A small cord spool needs a lid that shuts in its spring and the cord's knot, and serves as its upper bearing. The datum is the lid's seat, a ring of 10.4 to 11.3 mm radius. Around it the drum is 27.6 mm inside and rises 1.1 mm above the seat. The fixed post through the middle is about 4.9 mm across here. The reel's flat cover lies 1.6 mm above the seat, and the spool turns against it. When the cord is tugged, the lid passes up to about 50 N sideways to the post. It carries no torque. No gap may admit the 0.8 mm cord. The reel is unsealed and meets damp; 50,000 lids are used a year.

The lid is a bearing that turns against a post and a cover, so I mould it in acetal, in two plain halves. It is 1.1 mm thick, flush with the drum.

The rim is 27.7 mm across, a 0.1 mm press in the drum, with a 0.3 mm lead-in. Mouldings can scatter by more than that, so the fit alone isn't trusted. A raised ring on top, 8 mm across and 0.3 mm high, leaves 0.2 mm below the cover, and even a loose lid can't leave its seat. The ring also keeps the rubbing at a small radius.

The 5.1 mm bore gives about 0.2 mm of play on the post.

The mould's gate leaves a stub that would spoil the press fit. It therefore sits on a flat of the rim, 8.4 mm long and 0.6 mm clear of the drum, which is still too narrow a gap for the cord.

The part in FreeCAD (millimetres):

```python
"""Spool lid. Pressed into the drum and captive under the housing, it shuts spring and knot in and is the spool's second bearing."""

import FreeCAD as App
import Part
from FreeCAD import Vector

LEAD_IN = 0.3
THRUST_D, THRUST_H = 8, 0.3
FLANGE_T = 1.1
DRUM_D = 30
DRUM_WALL = 1.2
LID_BORE = 5.1
LID_PRESS = 0.1
LID_FLAT_GAP = 0.6  # a flat on the lid's rim keeps the moulding gate's vestige off the drum; the gap is too narrow for the cord
DRUM_IN = DRUM_D / 2 - DRUM_WALL
LID_FLAT_X = LID_FLAT_GAP - DRUM_IN
LID_R = DRUM_IN + LID_PRESS / 2

profile = [
    Vector(LID_BORE / 2 + LEAD_IN, 0, 0),
    Vector(LID_R - LEAD_IN, 0, 0),
    Vector(LID_R, 0, LEAD_IN),
    Vector(LID_R, 0, FLANGE_T),
    Vector(THRUST_D / 2 + 2 * THRUST_H, 0, FLANGE_T),
    Vector(THRUST_D / 2, 0, FLANGE_T + THRUST_H),
    Vector(LID_BORE / 2, 0, FLANGE_T + THRUST_H),
    Vector(LID_BORE / 2, 0, LEAD_IN),
]
lid = Part.Face(Part.makePolygon(profile + profile[:1])).revolve(Vector(0, 0, 0), Vector(0, 0, 1), 360)
flat = Part.makeBox(DRUM_WALL, DRUM_D, DRUM_D, Vector(LID_FLAT_X - DRUM_WALL, -DRUM_D / 2, -DRUM_D / 2))

result = lid.cut(flat)
Part.show(result)
```
